A basket wheel with a 6.2 mm bore and a boss 16 mm long and about 10 mm across turns on this fixed pin, which carries 83 N at the middle of the boss. The pin is held on one side only, in a plastic housing 27 mm long with a 4.92 mm bore that opens to 6 mm over the first millimetre; behind the housing there is room for a 4 mm E-clip to DIN 6799, 0.7 mm thick. The wheel needs some end float and must not come off, floors may be wet, and 200,000 are needed a year.

One-sided support makes bending the main load: 83 N at 9.3 mm gives 0.77 N·m, or 63 MPa in a 5 mm shank. Plain cold-heading steel, C10C, carries that easily, and heading forms the steps without turning. Black zinc protects it from wet floors.

The journal is 6 mm across and 16.6 mm long, so the boss has 0.6 mm of float. A 10 mm head, 2 mm thick, keeps the wheel on. A tapered shoulder seats in the housing's mouth and fixes that float, however hard the pin is pressed.

The 5 mm shank is a press fit in the 4.92 mm bore, and a rolled knurl stops it turning. It passes through the housing to a 4 mm groove, where the clip keeps it from working out.

CAD program (CadQuery, mm):

```python
"""Axle. Its shoulder seats on z = 0, in the mouth of the housing, which sets the wheel's end play."""

import cadquery as cq

HUB_L = 16
WHEEL_PLAY = 0.3
HOUSING_L = 27
AXLE_D, SHANK_D, SHOULDER, AXLE_TIP, AXLE_HEAD = 6, 5, 1, 3, (10, 2)
CLIP_BORE = 4
CLIP_T = 0.7
JOURNAL_L, SHANK_L, GROOVE_AT = HUB_L + 2 * WHEEL_PLAY, HOUSING_L + AXLE_TIP, HOUSING_L + 0.2

# A rolled knurl raises the shank to 5.3, which keeps it from turning; the shank is drawn plain
shank, head, top = SHANK_D / 2, AXLE_HEAD[0] / 2, JOURNAL_L + AXLE_HEAD[1]
axle = (
    cq.Workplane("XZ")
    .polyline([(0, -SHANK_L), (shank - 0.5, -SHANK_L), (shank, 0.5 - SHANK_L), (shank, -SHOULDER), (AXLE_D / 2, 0),
               (AXLE_D / 2, JOURNAL_L), (head, JOURNAL_L), (head, top), (0, top)])
    .close()
    .revolve(360, (0, 0), (0, 1))
    .faces(">Z").edges().fillet(0.8)
)
groove = (
    cq.Workplane("XY", origin=(0, 0, -GROOVE_AT))
    .circle(AXLE_D / 2)
    .circle(CLIP_BORE / 2)
    .extrude(-(CLIP_T + 0.05))
)

result = axle.cut(groove)
```
